- Turns a floor robot's side brush; two per robot, 400,000 a year.
- Heights in mm from the floor, on the brush's vertical axis.
- Bearing: a plastic tower, bore 6.7 at its top, z 35.3, tapering evenly to 6.25 at z 12.
- Belt: round, 1.2, centre at z 37.4, from a pulley of 9.5 pitch diameter at 475 rpm. The brush should do about 180 rpm.
- Brush hub, pushed on from below: a socket about 5.3 across with flats 4.0 apart, from z 4.9 to 11.1. Under z 4.9 it widens to 6.7.
- The hub must click on and pull off by hand, at 10 to 20 N.
- Ceiling at z 39.6; stay 2 clear of the floor.
- Load: 3 N mm of torque and up to 2 N of belt pull. Hair and grit.

Pulley, spindle and click are one acetal moulding: it runs dry in the tower and springs well. The speeds give a pitch diameter of 9.5 x 475 / 180 = 25 mm.

The spindle follows the tower's taper, from 6.45 mm at the top to 6.0 at z 12, with 0.25 mm of play throughout. The long bearing keeps the brush upright against the belt's pull. A core hole from above leaves a wall of about 1.5 mm, and four spokes carry the rim.

Below z 12 the spindle is 5.1 mm across with flats 3.7 mm apart, and these turn the hub. A slit splits this end into two legs with barbs 6.0 mm across. In the round socket the barbs touch at their corners, beside the flats: these stand 2.36 mm out from the slit's middle, where the socket leaves 1.90. Going through it bends each leg by about 0.46 mm over 7.4 mm, or 2.2% of strain, which acetal stands many times. So far bent, acetal has a stiffness of about 2300 N/mm², and the leg's section a second moment of about 0.93 mm⁴, so each leg presses out with about 3 x 2300 x 0.93 x 0.46 / 7.4³ = 7.3 N. The barbs' holding faces lie at 30° to the axis, and at 36° along those corners, so with friction of 0.2 the brush comes off at about 2 x 7.3 x 1.1 = 16 N.

That is within the 10 to 20 N asked for. Friction of 0.3 would raise it to about 2 x 7.3 x 1.3 = 19 N, which still passes but leaves little to spare.

The model, in CadQuery:

```python
"""Brush pulley."""

import math
import cadquery as cq

DRAFT = 1
FINE_DRAFT = 0.6
THIN = 1.5
BRUSH_LOW = 2
DOME_TOP = 12
SPINDLE, DRIVE_D, DRIVE_FLATS, BARB_Z = 6, 5.1, 3.7, 4.9
BARB_RAMP = 30  # of the face that holds the brush, which pulls off with about 16 N
BARB_CREST = BARB_Z - (SPINDLE - DRIVE_D) / 2 / math.tan(math.radians(BARB_RAMP))
BELT = 1.2
BELT_Z = 37.4
LARGE_PULLEY = 25
PULLEY_Z0, PULLEY_Z1 = BELT_Z - 1.7, BELT_Z + 1.7
SPINDLE_SEAT = PULLEY_Z0 - 0.4


def slope(degrees):
    return math.tan(math.radians(degrees))


def turned(*points):
    """An outline of (r, z), revolved about Z."""
    return cq.Workplane("XZ").polyline(points).close().revolve(360, (0, 0, 0), (0, 1, 0))


def peg(d, z0, z1, angle=DRAFT):
    """A round boss or hole, d across at z0, that narrows toward z1."""
    return turned((0, z0), (d / 2, z0), (d / 2 - abs(z1 - z0) * slope(angle), z1), (0, z1))


def groove(pitch):
    """Outline of a round belt's groove, from its lower lip to its upper one."""
    floor = (pitch - BELT) / 2
    return [(floor + 1.15, BELT_Z - 0.9), (floor, BELT_Z - 0.4), (floor, BELT_Z + 0.4), (floor + 1.15, BELT_Z + 0.9)]


lips, tip = groove(LARGE_PULLEY), BRUSH_LOW + 0.4
rim, top = lips[1][0] - 1.3, SPINDLE / 2 + (SPINDLE_SEAT - DOME_TOP) * slope(0.55)

drive = turned((0, tip), (DRIVE_D / 2 - 0.4, tip), (SPINDLE / 2, BARB_CREST - 0.2), (SPINDLE / 2, BARB_CREST), (DRIVE_D / 2, BARB_Z), (DRIVE_D / 2, DOME_TOP), (0, DOME_TOP))
flats = cq.Workplane("XY").box(SPINDLE + 1, DRIVE_FLATS, DOME_TOP, centered=(True, True, False))
slit = cq.Workplane("XY", origin=(0, 0, tip)).rect(2.1, 6).extrude(DOME_TOP - 0.5 - tip, taper=DRAFT)

hub = turned((0, DOME_TOP), (SPINDLE / 2, DOME_TOP), (top, SPINDLE_SEAT), (4.3, SPINDLE_SEAT), (4.4, PULLEY_Z0), (4.3, PULLEY_Z1), (0, PULLEY_Z1))
ring = turned((rim, PULLEY_Z0), (lips[0][0], PULLEY_Z0), *lips, (lips[-1][0], PULLEY_Z1), (rim + 0.1, PULLEY_Z1))
spokes = (
    cq.Workplane("XY", origin=(0, 0, PULLEY_Z0))
    .polarArray((3 + rim + 0.5) / 2, 45, 360, 4)
    .rect(rim + 0.5 - 3, 1.8)
    .extrude(PULLEY_Z1 - 0.4 - PULLEY_Z0, taper=DRAFT)
)

pulley = (
    drive.intersect(flats)  # two flats carry the brush
    .cut(slit)  # the slit lets the barbs click
    .union(hub)
    .union(spokes)
    .union(ring)
    .cut(peg(3.6, PULLEY_Z1, DOME_TOP + THIN, FINE_DRAFT))
)

result = pulley
```
